A hood keeps rain and fingers off the hip joint of a powered walking frame, and this is its flat side wall, used on both faces of both hips: 240 a year. From the hip axis, with y backward and z up, it lies on a plate with M4 threads at (60, 17), (108, 17) and (108, 57), and its rear edge enters a cover whose front is at y = 118 and whose opening is 60 mm wide and runs from z = 8 to 111.4, over plates 55 mm apart outside. The joint and its angle sensor fill a circle of 25 mm radius round the axis and must stay open; hoses pass inside at up to z = 106 and leave downward at y = -17, in an 11 mm sleeve.

The cover's opening leaves 2.5 mm a side over the plates, so 2 mm sheet fits with 0.5 to spare. I choose 5052, which welds well to the strip that closes the hood's top, and laser-cut the wall flat. One flat blank, turned over where needed, serves all four places.

Its top edge lies at z = 111, above the hoses and 0.4 mm below the top of the cover's opening, and runs forward into a 77 mm radius, a curve that a strip can be rolled to. The front ends at y = -27, ahead of the hose sleeve. The lower edge is at z = 34 over the joint and slopes down behind it to z = 8, which leaves sensor and shaft free while the screws still sit low on the plate.

The rear edge at y = 122 goes 4 mm into the cover, so rain runs over the joint between them. Three 4.5 mm holes take the screws. They are the only holes: nothing else passes through the wall, and even an 8 mm hole above the joint would let rain in over what the hood is to keep dry. The sheet is tumbled, and the hood is painted after welding.

The part in build123d (millimetres):

```python
"""Hood side, drawn flat from the hip axis: x here is the brief's y (backward), y its z (up), and the thickness runs along z."""

import math
from collections import namedtuple
from functools import cache
from build123d import *

HOOD_T, HOOD_NOSE, HOOD_R, HOOD_END = 2, (-27, 34), 77, 122
HOOD_TOP = HOOD_NOSE[1] + HOOD_R
HOOD_SCREWS = [(60, 17), (108, 17), (108, 57)]
BLOCK_LOW = 8
Hub = namedtuple("Hub", "u v r")


def outline(*nodes):
    """A face within corners (u, v) or (u, v, fillet) and round Hubs, anticlockwise."""
    centres = [Vector(n[0], n[1]) for n in nodes]
    radii = [n.r if isinstance(n, Hub) else 0 for n in nodes]
    lines = []
    for k in range(len(nodes)):
        a, b, ra, rb = centres[k - 1], centres[k], radii[k - 1], radii[k]
        out = (b - a).normalized().rotate(Axis.Z, -math.degrees(math.acos((ra - rb) / (b - a).length)))
        lines.append([a + out * ra, b + out * rb])
    arcs = []
    for node, corner, into, away in zip(nodes, centres, lines, lines[1:] + lines[:1]):
        first, second = (into[1] - into[0]).normalized(), (away[1] - away[0]).normalized()
        if not isinstance(node, Hub) and len(node) > 2:
            back = node[2] * math.tan(math.radians(first.get_angle(second)) / 2)
            into[1], away[0] = corner - first * back, corner + second * back
        if (into[1] - away[0]).length > 1e-6:
            arcs.append(Edge.make_tangent_arc(into[1], first, away[0]))
    face = Face(Wire(arcs + [Edge.make_line(a, b) for a, b in lines if (a - b).length > 1e-6]))
    return face if face.normal_at().Z > 0 else -face


def round_holes(points, d):
    with Locations(*points):
        Circle(d / 2, mode=Mode.SUBTRACT)


@cache
def make_hood_side():
    y, z = HOOD_NOSE
    with BuildPart() as side:
        with BuildSketch():
            add(outline((y, z), (22, z, 8), (38, BLOCK_LOW, 8), (HOOD_END, BLOCK_LOW), (HOOD_END, HOOD_TOP), (y, HOOD_TOP, HOOD_R)))
            round_holes(HOOD_SCREWS, 4.5)
        extrude(amount=HOOD_T)
    return side.part


result = make_hood_side()
```
